On top of the kiosk, a gold crescent and a white disc should seem to float, with the wall visible between them. Your part holds both.

Zero is the crescent's centre, seen from the front. The crescent has an outside radius of 82; its hollow has a radius of 68.5 about a point 17 to the right and 12.5 up. The disc is 111 mm across, about that same point. Both are 8 mm thick, weigh 0.16 kg together, and lie against the front of your part.

The kiosk's flat metal back ends 85 mm below zero. It offers two M4 threads on the centre line, 110 and 136 mm below. They are press nuts on its inner side, behind 5.4 mm holes. Your part lies on its rear face, with 100 mm to the wall.

The screws must not crack it. Indoor use, dusted by hand. 40 a year.

The wall has to show through the 13 mm gap between disc and crescent, so the part is clear. I use 6 mm acrylic, laser cut, which bonds to crescent and disc.

The head is a round of radius 76 mm. It backs nearly all of the disc and most of the crescent, yet stays 6 mm inside the crescent's outer edge, so no clear rim shows beyond the gold. The clear edge is in sight only across the crescent's opening and for a short way below the crescent.

A tongue 70 mm wide runs down to 150 mm below the centre, which leaves 14 mm below the lower screw. The corners at its foot and where it meets the round have a radius of 10 mm, because acrylic cracks from sharp inner corners.

The two holes are 8.3 mm, for metal sleeves 8 mm across. The M4 screws tighten on the sleeves and do not squeeze the acrylic. Each sleeve stands over a 5.4 mm hole in the back: one 6 mm across would rest on a ring only 0.3 mm wide and could sink in, while these bear on 1.3 mm all round. A 12 mm washer under each screw head, which is itself smaller than the hole, keeps the sheet on its sleeves.

Acrylic sheet varies in thickness by some tenths of a millimetre, so the sleeves are cut 0.2 mm longer than the sheet measures.

The model, in FreeCAD:

```python
"""Finial carrier."""

import FreeCAD as App
import Part
from FreeCAD import Vector
import math

CARRIER_R, CARRIER_T, CARRIER_TONGUE, CARRIER_SCREWS, SLEEVE_D = 76, 6, (70, 150), (-110, -136), 8  # the sleeves bear round 5.4 mm holes in the back
FILLET_R = 10


def holes(plate, d, spots):
    """Cuts round holes in the plate."""
    for x, y in spots:
        plate = plate.cut(Part.makeCylinder(d / 2, CARRIER_T + 2, Vector(x, y, -1)))
    return plate


def fillet_arc(start, centre, end):
    """The short arc round centre from start to end."""
    middle = centre + ((start - centre) + (end - centre)).normalize() * FILLET_R
    return Part.Arc(start, middle, end).toShape()


def flip(p):
    """The point on the other side of the middle line."""
    return Vector(-p.x, p.y, p.z)


half_width, length = CARRIER_TONGUE[0] / 2, CARRIER_TONGUE[1]

# where the tongue runs into the disc
neck_x = half_width + FILLET_R
neck = Vector(neck_x, -math.sqrt((CARRIER_R + FILLET_R) ** 2 - neck_x ** 2), 0)
on_disc = neck * (CARRIER_R / (CARRIER_R + FILLET_R))
on_side = Vector(half_width, neck.y, 0)

# the free end of the tongue
corner = Vector(half_width - FILLET_R, -length + FILLET_R, 0)
side_end = Vector(half_width, corner.y, 0)
bottom_end = Vector(corner.x, -length, 0)

outline = Part.Wire([
    Part.Arc(flip(on_disc), Vector(0, CARRIER_R, 0), on_disc).toShape(),
    fillet_arc(on_disc, neck, on_side),
    Part.LineSegment(on_side, side_end).toShape(),
    fillet_arc(side_end, corner, bottom_end),
    Part.LineSegment(bottom_end, flip(bottom_end)).toShape(),
    fillet_arc(flip(bottom_end), flip(corner), flip(side_end)),
    Part.LineSegment(flip(side_end), flip(on_side)).toShape(),
    fillet_arc(flip(on_side), flip(neck), flip(on_disc)),
])

carrier = Part.Face(outline).extrude(Vector(0, 0, CARRIER_T))
carrier = holes(carrier, SLEEVE_D + 0.3, [(0, z) for z in CARRIER_SCREWS])

result = carrier
Part.show(result)
```
